- Closes the gear room of a mini servo and holds it in its frame. Datum: body centre, underside of the case at z 0; mm.
- Frame: opening 36.5 × 15.7; four 4.2 holes on 42.5 × 8.
- Lower housing meets it at z 16.4; its 33.8 × 13.0 step rises to z 17. Four 1.6 screws rise to z 22.5 at x ±16.4, y ±6.
- Output axis x 6.1: bearing 6 × 10 × 2.5, underside z 25.55; a 5.9 shaft leaves upward.
- Fixed gear pins at x −2.5 and −9.25 end in bushes, body 3.03, flange 4.2 × 0.4, underside z 25.1.
- Largest gear: 12.6 across on the output axis, z 18.7 to 22.7. Its lug, 2 wide with sides leaning 5°, points to +x at neutral, reaches radius 6.3 and z 25.1, and must stop at ±100° under 0.33 N·m.
- Dusty outdoor use; 50,000 yearly.

The bearing load has to reach the frame, so bearing seat and mounting ears sit in one moulding of PA6-GF30. It draws straight up and down. The side walls are 0.9 mm, which leaves about 0.18 mm beside the largest gear.

The bearing pocket is 9.97 mm, for a 0.03 mm press, and ends in a shoulder at z 28.55 with a relief above the inner ring. That relief reaches z 28.7, past the roof at 28.4, so a 12.4 mm boss rises to z 29.5 and leaves 0.8 mm over it. Ribs tie the two bush seats to the bearing seat.

The 6.3 mm hole leaves 0.2 mm round the shaft, and a 6 × 10 bearing only 2.5 mm wide is open, so dust would reach the balls and the gears. The pocket is therefore 0.5 mm deeper, for the rubber-sealed 6 × 10 × 3 bearing, which is asked for in place of the 2.5 mm one; its underside stays at z 25.55. The boss is 0.5 mm higher too, and the horn must clear it. So the output gear's designer is asked to end the bearing's journal at z 28.55 and the shaft's tip 0.5 mm higher than for the 2.5 mm bearing.

Two posts stop the lug. Their faces lean 5° like its sides and meet it over about 2 mm². At 5.7 mm radius 0.33 N·m is 58 N, or 28 MPa.

The ears are 2 mm thick, with each hole slotted to the end. The screws form their threads in 1.4 mm pilot holes, without inserts.

The part in CadQuery (millimetres):

```python
"""Top case."""

import cadquery as cq
from math import cos, radians, tan

LENGTH, WIDTH, HEIGHT = 36.0, 15.2, 29.0
CORNER_R = 0.7
EDGE_R = 0.15
DRAFT = 0.6
LOW_SEAM, HIGH_SEAM = 1.6, 16.4
TOP_WALL = 0.9
ROOF_WALL = 1.0
LEAD_IN = 0.3  # on seats and sockets
NYLON_PRESS = 0.03
SHOULDER_Z, STEP_FOOT_Z, LEDGE_Z, ROOF_Z = 24.8, 26.8, 27.9, 28.4
STEP_FOOT_X, STEP_TOP_X, LEDGE_END_X = -9.6, -9.1, 9.0
CEILING_X = -5.0  # where the ceiling under the shoulders turns level
CROWN_W, CROWN_X0, CROWN_X1, CROWN_SLOPE, CROWN_R = 13.2, -14.3, 13.2, 28, 0.4
PAD_X, PAD_L, PAD_RIM, PAD_SLOPE, PAD_R = -7.3, 8.8, 0.6, 22, 0.25
DIMPLE_D, DIMPLE_DEPTH, PIP_D = 2.0, 0.2, 0.9
BOSS_D, BOSS_TOP, SHAFT_HOLE_D = 12.4, 29.5, 6.3
EAR_SPAN, EAR_W, EAR_Z, EAR_T, EAR_TAPER, EAR_R = 48.6, 14.7, 19.2, 2.0, 0.2, 0.5
MOUNT_X, MOUNT_Y, MOUNT_D, MOUNT_SLOT = 42.5, 8.0, 4.2, 2.6  # mini servo mounting pattern; frame opening 36.5 x 15.7 with a notch for the lead
SEAT_WALL = 0.8
STOP_L, STOP_Z, WEB_X0, WEB_X1 = 1.8, 23.1, -3.9, 2.25  # stop posts and the web that they hang from
SCREW_X, SCREW_Y = 16.4, 6.0
SCREW_PITCH = 0.5
CLEAR_D, PILOT_D, PILOT_TOP = 1.7, 1.4, 23.4
TOP_POST_R = 1.6
BAY_R = 0.4
INSIDE_R = 0.3
OUTPUT_X = 6.1
LAST_CENTRES, FIRST_CENTRES = 8.6, 6.75  # the moulds' core pins are trimmed to these, and to the seats' diameters, after the first shots
MIDDLE_X = OUTPUT_X - LAST_CENTRES
MOTOR_X = MIDDLE_X - FIRST_CENTRES
TRAVEL, OVERTRAVEL = 90, 10  # the controller's limit each way from neutral, and from there to the hard stop
STOP_AT = TRAVEL + OVERTRAVEL
GEAR_FLOAT = 0.25
PINION1_L, PINION3_L = 2.6, 4.95
THRUST_Z = 17.3
SPIGOT_Z = 18.7
RIB_T = 0.9
BUSH_Z = THRUST_Z + PINION1_L + PINION3_L + GEAR_FLOAT
BUSH_D = 3.0
BUSH_FLANGE_T = 0.4
BUSH_HOLE_TOP = 27.5
SEAT_Z = BUSH_Z + BUSH_FLANGE_T  # underside of the seats in the roof
UPPER_D, UPPER_W = 10.0, 3.0  # MR106-2RS; its rubber seals keep dust out, and the 2.5 wide MR106 is open
UPPER_RELIEF_D = 8.6
UPPER_Z = 25.55
POCKET_TOP, RELIEF_TOP = UPPER_Z + UPPER_W, 28.7
POCKET_D = UPPER_D - NYLON_PRESS
OUTPUT_FACE = 4.0
LUG_W = 2.0
PUNCH_DRAFT = 5
CORNERS = [(sx * SCREW_X, sy * SCREW_Y) for sx in (-1, 1) for sy in (-1, 1)]


def lean(z):
    """How far the case's walls stand in at height z; they are widest at the low seam."""
    return abs(z - LOW_SEAM) * tan(radians(DRAFT))


def rounded(length, width, radius):
    """A rectangle with round corners."""
    return cq.Sketch().rect(length, width).vertices().fillet(radius)


def outline(z, longer=0.0):
    """The outside of the case at height z."""
    plan = rounded(LENGTH - 2 * (lean(z) - longer), WIDTH - 2 * lean(z), CORNER_R)
    return plan.moved(cq.Location((0, 0, z)))


def bay(z, inset, post_r):
    """The room between the walls and the four screw posts, at height z."""
    plan = (
        cq.Sketch()
        .rect(LENGTH - 2 * inset, WIDTH - 2 * inset)
        .rarray(2 * (SCREW_X + post_r), 2 * (SCREW_Y + post_r), 2, 2)
        .face(rounded(4 * post_r, 4 * post_r, post_r), mode="s")
        .reset()
        .vertices(">X or <X or >Y or <Y")
        .fillet(BAY_R)
    )
    return plan.moved(cq.Location((0, 0, z)))


def side_view(points):
    """A closed outline of (x, z) points, extruded across the whole case."""
    return cq.Workplane("XZ", origin=(0, WIDTH, 0)).polyline(points).close().extrude(2 * WIDTH)


def turned(points):
    """A closed outline of (radius, z) points, revolved about the z axis."""
    return cq.Workplane("XZ").polyline(points).close().revolve(360, (0, 0), (0, 1))


def top_room():
    """The gear room of the top case: under the shoulders, and up into the crown"""
    slope, end = tan(radians(CROWN_SLOPE)), LENGTH / 2
    inward, eaves = ROOF_WALL / cos(radians(CROWN_SLOPE)), SHOULDER_Z - ROOF_WALL
    walls = (
        cq.Workplane()
        .placeSketch(*[bay(z, lean(z) + TOP_WALL, TOP_POST_R + lean(z) - lean(HIGH_SEAM)) for z in (HIGH_SEAM, ROOF_Z)])
        .loft(ruled=True)
    )
    sections = []
    for z in (eaves, ROOF_Z - ROOF_WALL):
        x0, x1 = CROWN_X0 + inward - (ROOF_Z - z) * slope, CROWN_X1 - inward + (ROOF_Z - z) * slope
        section = rounded(x1 - x0, CROWN_W - 2 * TOP_WALL + 2 * (lean(ROOF_Z) - lean(z)), TOP_POST_R)
        sections.append(section.moved(cq.Location(((x0 + x1) / 2, 0, z))))
    crown = (
        cq.Workplane()
        .placeSketch(*sections)
        .loft(ruled=True)
        .faces(">Z")
        .edges()
        .fillet(INSIDE_R)
        .intersect(walls)
    )
    ceiling = [(-end, HIGH_SEAM), (end, HIGH_SEAM), (end, eaves), (LEDGE_END_X, LEDGE_Z - ROOF_WALL), (CEILING_X, LEDGE_Z - ROOF_WALL), (-end, eaves)]
    return (
        walls.intersect(side_view(ceiling))
        .edges()
        .filter(lambda e: e.BoundingBox().zmin > eaves - 0.1 and (abs(e.Center().y) > 1 or abs(e.Center().x) > SCREW_X))
        .fillet(INSIDE_R)
        .union(crown)
    )


def stop_post(width):
    """The post on the +y side: the output's lug meets its leaning face flat"""
    foot, slope = SPIGOT_Z + OUTPUT_FACE, tan(radians(PUNCH_DRAFT))
    profile = [(LUG_W / 2 - (z - foot) * slope, z) for z in (SEAT_Z, STOP_Z)]
    profile += [(LUG_W / 2 + STOP_L, STOP_Z), (LUG_W / 2 + STOP_L, SEAT_Z)]
    return (
        cq.Workplane("YZ")
        .polyline(profile)
        .close()
        .extrude(WIDTH)
        .rotate((0, 0, 0), (0, 0, 1), STOP_AT)
        .intersect(cq.Workplane().box(LENGTH, width, HEIGHT, centered=(True, True, False)))
        .cut(cq.Workplane().circle(POCKET_D / 2 + LEAD_IN).extrude(HEIGHT))
    )


end, slope = LENGTH / 2 - lean(SHOULDER_Z), tan(radians(CROWN_SLOPE))
back_draft = 2 * (lean(EAR_Z) - lean(HIGH_SEAM))  # the end walls under the ears draw downward
pad_h = HEIGHT - ROOF_Z
pad_in = pad_h * tan(radians(PAD_SLOPE))

foot = SHOULDER_Z - 0.5
run, x0, x1 = (ROOF_Z - foot) * slope, PAD_X - PAD_L / 2, PAD_X + PAD_L / 2
profile = [(CROWN_X0 - run, foot), (CROWN_X1 + run, foot), (CROWN_X1, ROOF_Z), (x1, ROOF_Z), (x1 - pad_in, HEIGHT),
           (x0 + pad_in, HEIGHT), (x0, ROOF_Z), (CROWN_X0, ROOF_Z)]
crown = (
    cq.Workplane(origin=(0, 0, foot))
    .rect(LENGTH, CROWN_W + 2 * (lean(ROOF_Z) - lean(foot)))
    .extrude(HEIGHT + 1 - foot, taper=DRAFT)
    .intersect(side_view(profile))
)
crown = crown.edges().filter(lambda e: foot + 1 < e.Center().z < ROOF_Z - 1).fillet(CROWN_R)
crown = crown.faces(">Z").edges("|Y").fillet(PAD_R)
crown = (
    crown.edges()
    .filter(lambda e: e.Center().z > ROOF_Z - 0.01 and (abs(e.Center().y) > 1 or abs(e.Center().x - PAD_X) > PAD_L / 2 + 1))
    .fillet(EDGE_R)
)

rise = [(STEP_FOOT_Z - SHOULDER_Z) / (end + STEP_FOOT_X), (LEDGE_Z - SHOULDER_Z) / (end - LEDGE_END_X)]
profile = [(-end - 1, EAR_Z), (end + 1, EAR_Z), (end + 1, SHOULDER_Z - rise[1]), (LEDGE_END_X, LEDGE_Z), (STEP_TOP_X, LEDGE_Z),
           (STEP_FOOT_X, STEP_FOOT_Z), (-end - 1, SHOULDER_Z - rise[0])]
shoulders = (
    cq.Workplane()
    .placeSketch(outline(EAR_Z, longer=back_draft))
    .extrude(ROOF_Z - EAR_Z, taper=DRAFT)
    .intersect(side_view(profile))
    .edges()
    .filter(lambda e: e.Center().z > SHOULDER_Z - 0.5 and (abs(e.Center().y) > 1 or abs(e.Center().x) > end - 1))
    .fillet(EDGE_R)
)

plan = (
    cq.Sketch()
    .rect(EAR_SPAN, EAR_W)
    .rarray(MOUNT_X, MOUNT_Y, 2, 2)
    .circle(MOUNT_D / 2, mode="s")
    .reset()
    .rarray(EAR_SPAN, MOUNT_Y, 2, 2)
    .rect(EAR_SPAN - MOUNT_X, MOUNT_SLOT, mode="s")
    .reset()
    .clean()
    .vertices(">X or <X")
    .fillet(EAR_R)
)
ears = cq.Workplane(origin=(0, 0, EAR_Z)).placeSketch(plan).extrude(EAR_T, taper=DRAFT)
for side in (-1, 1):
    wedge = [(side * LENGTH / 2, EAR_Z), (side * EAR_SPAN / 2, EAR_Z), (side * EAR_SPAN / 2, EAR_Z + EAR_TAPER)]
    ears = ears.cut(side_view(wedge))

boss = (
    cq.Workplane(origin=(OUTPUT_X, 0, ROOF_Z))
    .circle(BOSS_D / 2)
    .extrude(BOSS_TOP - ROOF_Z)
    .faces(">Z")
    .edges()
    .fillet(EDGE_R)
)

inside = WIDTH - 2 * lean(LEDGE_Z) - TOP_WALL
room, post = top_room(), stop_post(inside)
case = (
    cq.Workplane()
    .placeSketch(outline(HIGH_SEAM), outline(EAR_Z, longer=back_draft))
    .loft(ruled=True)
    .union(shoulders)
    .union(crown)
    .union(ears)
    .union(boss)
)

# recess of the pad
recess = (
    cq.Workplane(origin=(PAD_X, 0, HEIGHT))
    .rect(PAD_L - 2 * (pad_in + PAD_RIM), CROWN_W - 2 * PAD_RIM)
    .extrude(-pad_h, taper=PAD_SLOPE)
)
# dimple with a pip in its middle
dimple = turned([
    (PIP_D / 2 - DIMPLE_DEPTH, ROOF_Z),
    (PIP_D / 2, ROOF_Z - DIMPLE_DEPTH),
    (DIMPLE_D / 2 - DIMPLE_DEPTH, ROOF_Z - DIMPLE_DEPTH),
    (DIMPLE_D / 2, ROOF_Z),
])
case = case.cut(recess).cut(dimple.translate((PAD_X, 0, 0))).cut(room)

# Seats for the upper bearing and the pin bushes, tied to each other and to the walls
plan = (
    cq.Sketch()
    .push([(OUTPUT_X, 0)])
    .circle(UPPER_D / 2 + SEAT_WALL)
    .reset()
    .push([(MIDDLE_X, 0), (MOTOR_X, 0)])
    .circle(BUSH_D / 2 + SEAT_WALL)
    .reset()
    .push([(MIDDLE_X, 0)])
    .rect(2 * FIRST_CENTRES, RIB_T)
    .reset()
    .push([(MIDDLE_X + LAST_CENTRES / 2, 0)])
    .rect(LAST_CENTRES, BUSH_D)
    .reset()
    .clean()
)
seats = cq.Workplane(origin=(0, 0, SEAT_Z)).placeSketch(plan).extrude(ROOF_Z - ROOF_WALL - SEAT_Z)
web = cq.Workplane(origin=(OUTPUT_X + WEB_X0, 0, SEAT_Z)).box(
    WEB_X1 - WEB_X0, inside, LEDGE_Z - ROOF_WALL / 2 - SEAT_Z, centered=(False, True, False)
)
case = (
    case.union(seats)
    .union(web)
    .union(post.translate((OUTPUT_X, 0, 0)))
    .union(post.mirror("XZ").translate((OUTPUT_X, 0, 0)))
)

pocket = turned([
    (0, SEAT_Z),
    (POCKET_D / 2 + LEAD_IN, SEAT_Z),
    (POCKET_D / 2, SEAT_Z + LEAD_IN),
    (POCKET_D / 2, POCKET_TOP),
    (UPPER_RELIEF_D / 2, POCKET_TOP),
    (UPPER_RELIEF_D / 2, RELIEF_TOP),
    (SHAFT_HOLE_D / 2, RELIEF_TOP),
    (SHAFT_HOLE_D / 2, BOSS_TOP),
    (0, BOSS_TOP),
])
case = case.cut(pocket.translate((OUTPUT_X, 0, 0)))

bush_hole = turned([
    (0, SEAT_Z),
    (BUSH_D / 2 + LEAD_IN, SEAT_Z),
    (BUSH_D / 2, SEAT_Z + LEAD_IN),
    (BUSH_D / 2, BUSH_HOLE_TOP),
    (0, BUSH_HOLE_TOP),
])
for x in (MIDDLE_X, MOTOR_X):
    case = case.cut(bush_hole.translate((x, 0, 0)))

# pilot holes
pilot = turned([
    (0, HIGH_SEAM),
    (CLEAR_D / 2, HIGH_SEAM),
    (PILOT_D / 2, HIGH_SEAM + SCREW_PITCH),
    (PILOT_D / 2, PILOT_TOP),
    (0, PILOT_TOP),
])
for x, y in CORNERS:
    case = case.cut(pilot.translate((x, y, 0)))

result = case
```
